An upright of a disc-loaded rowing machine needs a foot that joins it to a crossmember whose top is 100 mm deep, with 5 mm corner radii. The upright is a 150 x 70 mm steel box tube with 3 mm walls; it leans 21 degrees forward and is turned 16 degrees in plan. Measured from the upright's centre, the crossmember offers M12 threads at 110 mm to either side and 25 mm to front and rear, and at assembly the upright must be able to shift 3 mm either way along the crossmember before it is fixed. Discs weighing 1 kN hang 350 mm behind and 330 mm outboard of the foot, indoors, and 600 feet are needed a year.

The foot must spread a tilted, turned tube onto four threads and still let it slide. I use 8 mm S235 plate, 260 x 120 mm, laser cut, deburred and welded under the tube. Its edges stay square to the crossmember, and the tube's turn is set in the welding jig. That weld sets the plate's depth: leaning and turned, the tube with its 6 mm corner radii covers 110.5 mm from front to rear. On a plate 110 mm deep, two corners would stand 0.3 mm past the edges and leave no ledge for a fillet. The 120 mm depth leaves 4.7 mm at those corners.

The four holes are slots, 13.5 mm wide and 19.5 mm long, along the crossmember. An M12 bolt can sit 3 mm either side of centre in them. Round clearance holes would allow less than 1 mm.

The discs' moment to the rear is 1 kN x 350 mm = 350 N m. Over the 70 mm from the rear edge of the crossmember's flat to the front bolts, that is 2.5 kN in each of the two. The 330 N m outboard adds about 0.7 kN to the inner one, which is still light work for M12. The slots stop about 10 mm short of the plate's ends, and the corners have a 4 mm radius.

The model, in FreeCAD:

```python
"""Foot plate."""

import FreeCAD as App
import Part
from FreeCAD import Vector

HEAVY_PLATE = 8
CLEAR = {6: 6.6, 8: 9, 10: 11, 12: 13.5}                               # clearance holes
FLOAT = 3
FOOT_PLATE, FOOT_BOLTS = (260, 120), (220, 50)

length, width = FOOT_PLATE
plate = Part.makeBox(length, width, HEAVY_PLATE, Vector(-length / 2, -width / 2, 0))
corners = [e for e in plate.Edges if abs(e.tangentAt(e.FirstParameter).z) > 0.99]
plate = plate.makeFillet(4, corners)

r = CLEAR[12] / 2
outline = Part.Wire([
    Part.LineSegment(Vector(-FLOAT, -r, 0), Vector(FLOAT, -r, 0)).toShape(),
    Part.Arc(Vector(FLOAT, -r, 0), Vector(FLOAT + r, 0, 0), Vector(FLOAT, r, 0)).toShape(),
    Part.LineSegment(Vector(FLOAT, r, 0), Vector(-FLOAT, r, 0)).toShape(),
    Part.Arc(Vector(-FLOAT, r, 0), Vector(-FLOAT - r, 0, 0), Vector(-FLOAT, -r, 0)).toShape(),
])
slot = Part.Face(outline).extrude(Vector(0, 0, HEAVY_PLATE))

# slots let the upright slide along the crossmember
slots = [
    slot.translated(Vector(sx * FOOT_BOLTS[0] / 2, sy * FOOT_BOLTS[1] / 2, 0))
    for sx in (-1, 1)
    for sy in (-1, 1)
]

result = plate.cut(slots)
Part.show(result)
```
